The last tilting joint of a 130 kg robot carries this part, which holds the drive that spins the tool. Datum: the wrist centre; x runs along the tilt axis, and the tool points to −z.

- Tilt reducer, on one side only: output 150 across, face at x = −87, eight M10 on a 122 circle, one 10 mm pin. The wrist's case stands still up to x = −112. Within it the reducer's nose, 178 across, stands still up to x = −97, and the heads of its case screws, 218 across, up to x = −111.
- Tool reducer: face at z = −145, pilot 134, eight M8 on a 156 circle.
- Its motor: flange 100 square, at z = −100, pilot 95, four M8 on a 115 circle; body 170 long, pointing up.
- A cable cartridge enters along the tilt axis: flange 74, body 45, three M4 on 62.
- The wrist's neck begins 178 behind the tilt axis; tilt is 120° either way from the tool pointing straight forward (−y).
- Peak torque 1,700 N m about the tilt axis, 1,100 about the tool's.
- Light; 400 a year.

Two reducers stand at right angles and only one side is held, so the head is an L: an upright wall and a thick floor. Aluminium keeps the tip light, and sand casting with cores gives the shape at this volume.

The wall is 23 thick at the screws. Eight M10 at about 29 kN each hold 8 × 29 × 0.15 × 0.061 = 2.1 kN m by friction, against the peak of 1.7. The pin only sets the angle.

The screws keep that pull only with hardened washers under them, 20 across and 2 thick. Bare heads, 16 across over 11 mm holes, would press on the cast aluminium with 29,000 / 106 = 270 N/mm², and it stands about 200 before it creeps; at 200 the joint would hold only 1.6 kN m. The washers bring the pressure down to 29,000 / 219 = 130. Their counterbores are 21 across, and 13 deep so that the heads stay 1 below the wall's face, clear of the cable; 10 of the wall is left under the washers.

The floor is 45 thick, with the motor on top, the reducer below and one bore for the coupling between them. Above it the casting is open, so the motor lifts straight out.

The wall ends in a disc 250 across. Its rim shields the reducer's nose and runs 3 mm from the wrist's case. The floor's corner swings at a radius of 178, and at full tilt it lies about 16 short of the neck. A stepped bore on the tilt axis takes the cable cartridge.

The part in CadQuery (millimetres):

```python
"""Head."""

import math
import cadquery as cq

LEAD_IN = 0.8
EDGE_BREAK = 0.5
PITCH = {4: 0.7, 8: 1.25}
DOWEL_D = 10
DOWEL_DEPTH = 10.2
MOTOR_FRAME, MOTOR_PILOT, MOTOR_PCD = 100, 95, 115  # IEC 60072 flange FF115
CLIP_REACH = 8
HEAD_CLIP = 8

WRIST_SEAT = -145
OUTPUT_5_D = 150
OUTPUT_5_FACE = 58
OUTPUT_5_PCD = 122
CARTRIDGE_D = 45
CARTRIDGE_FLANGE = 74
CARTRIDGE_PCD = 62
HEAD_RADIUS, HEAD_DISC, HEAD_BACK, HEAD_RECESS, HEAD_WALL, HEAD_FLOOR, HEAD_BAND, HEAD_UNDERSIDE = 107, 125, -109, -92, -64, -100, -130, -145
HEAD_SIDE = [(-120, -160), (120, -160), (120, -86), (62, -78), (-2, -50), (-44, 28), (-86, 135), (-120, 135)]
HEAD_SEAT = WRIST_SEAT + OUTPUT_5_FACE
CASE_6_PILOT = 134
CASE_6_PCD = 156


def turned(profile):
    """A (radius, height) profile turned about z."""
    return cq.Workplane("XZ").polyline(profile).close().revolve(360, (0, 0, 0), (0, 1, 0))


def seat(*steps):
    """A stepped bore: (across, deep) for each step."""
    line, mouth = [(0, 0.5), (steps[0][0] / 2 + LEAD_IN, 0.5)], 0
    for d, depth in steps:
        line += [(d / 2 + LEAD_IN, -mouth), (d / 2, -mouth - LEAD_IN), (d / 2, -depth)]
        mouth = depth
    tool = turned(line + [(0, -mouth)]).val()
    return lambda loc: tool.moved(loc)


def blind_hole(d, depth, kind):
    """A tapped or reamed hole; the drill runs on below its full diameter."""
    if kind == "tapped":
        core, deep = round(d - PITCH[d] + 0.01, 1) / 2, depth + 2 * PITCH[d]
    else:
        core, deep = (d - 0.3) / 2, depth + 1
    tool = turned([(0, 0.5), (d / 2, 0.5), (d / 2, -depth), (core, -depth), (core, -deep), (0, -deep - core * 0.36)]).val()
    return lambda loc: tool.moved(loc)


def facing(plane, *at):
    return cq.Workplane(plane, origin=at)


# the room for the motor, with a pad for its flange
pad = (
    facing("XY", 0, 0, HEAD_FLOOR - 10)
    .rect(MOTOR_FRAME + 2, MOTOR_FRAME + 2)
    .extrude(10)
    .edges("|Z")
    .fillet(16)
)
room = (
    facing("XY", 0, 0, HEAD_FLOOR - 3)
    .circle(HEAD_RADIUS - 11)
    .extrude(150 - (HEAD_FLOOR - 3))
    .edges("<Z")
    .fillet(5)
    .intersect(cq.Workplane("XY").box(200, 200, 320, centered=(False, True, True)).translate((HEAD_WALL, 0, 0)))
    .cut(pad)
)

barrel = turned([
    (0, HEAD_UNDERSIDE),
    (HEAD_RADIUS - 4, HEAD_UNDERSIDE),
    (HEAD_RADIUS - 4, HEAD_BAND),
    (HEAD_RADIUS, HEAD_BAND + 3),
    (HEAD_RADIUS, 0),
    (0, 0),
])

# the disc's rim runs into its cone through a radius of 40
slope = math.atan2(HEAD_DISC - (HEAD_RADIUS - 4), 88 - 5)
reach = 40 * math.tan(slope / 2)
disc = (
    cq.Workplane("XY")
    .moveTo(HEAD_BACK, 0)
    .lineTo(HEAD_BACK, HEAD_DISC)
    .lineTo(-88 - reach, HEAD_DISC)
    .tangentArcPoint((-88 + reach * math.cos(slope), HEAD_DISC - reach * math.sin(slope)), relative=False)
    .lineTo(-5, HEAD_RADIUS - 4)
    .lineTo(-5, 0)
    .close()
    .revolve(360, (0, 0, 0), (1, 0, 0))
    .faces("<X")
    .edges()
    .fillet(3)
)

side = cq.Workplane("XZ").polyline(HEAD_SIDE).close().extrude(150, both=True)
for x, z, r in [(62, -78, 120), (-2, -50, 70), (-44, 28, 200)]:
    side = side.edges(cq.selectors.NearestToPointSelector((x, 0, z))).fillet(r)

recess = (
    facing("YZ", HEAD_BACK - 10, 0, 0)
    .circle(HEAD_DISC - 10)
    .extrude(HEAD_RECESS - (HEAD_BACK - 10))
    .faces(">X")
    .edges()
    .fillet(4)
)

head = barrel.union(disc).intersect(side).cut(room).cut(recess)
head = head.faces("<Z").edges().chamfer(EDGE_BREAK)

# seats
head = (
    head.copyWorkplane(facing("ZY", HEAD_RECESS, 0, 0))
    .pushPoints([(0, 0)])
    .cutEach(seat((OUTPUT_5_D, HEAD_SEAT - HEAD_RECESS)), True)
    .copyWorkplane(facing("YZ", HEAD_WALL, 0, 0))
    .pushPoints([(0, 0)])
    .cutEach(seat((CARTRIDGE_FLANGE + 1, 14), (CARTRIDGE_D + 0.2, 24)), True)
    .copyWorkplane(facing("YX", 0, 0, HEAD_UNDERSIDE))
    .pushPoints([(0, 0)])
    .cutEach(seat((CASE_6_PILOT, 15), (MOTOR_PILOT, 49)), True)
)

# each head bears on a hardened washer, 20 across and 2 thick
head = (
    head.copyWorkplane(facing("YZ", HEAD_WALL, 0, 0))
    .polarArray(OUTPUT_5_PCD / 2, 0, 360, 8)
    .cboreHole(11, 21, 13, HEAD_WALL - HEAD_SEAT + 1)
)

# dowel
dowel_angle = math.radians(112.5)
head = (
    head.copyWorkplane(facing("ZY", HEAD_SEAT, 0, 0))
    .pushPoints([(OUTPUT_5_PCD / 2 * math.sin(dowel_angle), OUTPUT_5_PCD / 2 * math.cos(dowel_angle))])
    .cutEach(blind_hole(DOWEL_D, DOWEL_DEPTH, "reamed"), True)
)

# taps for the cartridge, the motor, the case and the clip
clip_offset = (HEAD_CLIP / 2 + CLIP_REACH) / math.sqrt(2)
head = (
    head.copyWorkplane(facing("YZ", HEAD_WALL - 14, 0, 0))
    .polarArray(CARTRIDGE_PCD / 2, 15, 360, 3)
    .hole(4, 10)
    .copyWorkplane(facing("XY", 0, 0, HEAD_FLOOR))
    .polarArray(MOTOR_PCD / 2, 45, 360, 4)
    .cutEach(blind_hole(8, 16, "tapped"), True)
    .copyWorkplane(facing("YX", 0, 0, HEAD_UNDERSIDE))
    .polarArray(CASE_6_PCD / 2, 22.5, 360, 8)
    .cutEach(blind_hole(8, 18, "tapped"), True)
    .copyWorkplane(facing("YZ", HEAD_WALL, 0, 0))
    .pushPoints([(31 + clip_offset, -31 + clip_offset)])
    .cutEach(blind_hole(4, 9, "tapped"), True)
)

# Each axis has a gauge hole on either side of its joint. It is zeroed where the two pins of a gauge drop into both
head = (
    head.copyWorkplane(facing("XY", HEAD_BACK + 9, 0, HEAD_DISC + 1))
    .pushPoints([(0, 0)])
    .hole(8, 11.5)
    .copyWorkplane(facing("YZ", HEAD_RADIUS, 0, -116))
    .pushPoints([(0, 0)])
    .cutEach(blind_hole(8, 10, "reamed"), True)
)

result = head
```
